Between a drone's lower plate and the battery strapped beneath it goes a layer that stops the pack from sliding and keeps screw heads off its soft cells. From the plate's centre, the pack covers 41 mm in x and 42 mm in y. Its strap, 15 mm wide and 0.8 mm thick, comes down through slots 3 × 18 mm at x = ±12 mm and turns outward between plate and pack. Nearly flush M2 heads, Ø4.5, lie at (±18, 0) and (0, ±18). The plate is a Ø47.4 disc with arms 10 mm wide on the diagonals. The pack has little height to spare above the ground. Make 500 a year.

Grip and a soft face mean rubber. Blanked from self-adhesive strip, it needs no fixing of its own.

It is 1 mm thick: more than the 0.8 mm strap, which can then lie flat between plate and pack, and little enough to save height. At 35 × 41 mm it stays within the pack, and its corners rest on the arms' roots.

A notch 18 mm long in each side leaves a waist 20 mm wide. The strap slots begin at 10.5 mm, so the strap comes through beside the waist and runs outward with 1.5 mm to spare at each edge. It covers the screw heads at x = ±18; the pad itself covers the other two.

All corners are rounded to 1.5 mm, so that none lifts or tears and the die's rule can be bent to shape.

The part in CadQuery (millimetres):

```python
"""Battery pad."""

import cadquery as cq

PAD_T = 1
STRAP_SLOT_L = 18
PAD_W, PAD_L, PAD_NOTCH, PAD_CORNER = 35, 41, 10, 1.5          # with the strap it keeps the M2 screw heads off the pack


def make_battery_pad():
    notches = (
        cq.Workplane("XY")
        .pushPoints([(-PAD_W / 2, 0), (PAD_W / 2, 0)])
        .rect(PAD_W - 2 * PAD_NOTCH, STRAP_SLOT_L)
        .extrude(PAD_T)
    )
    return (
        cq.Workplane("XY")
        .rect(PAD_W, PAD_L)
        .extrude(PAD_T)
        .cut(notches)
        .edges("|Z")
        .fillet(PAD_CORNER)
    )


result = make_battery_pad()
```
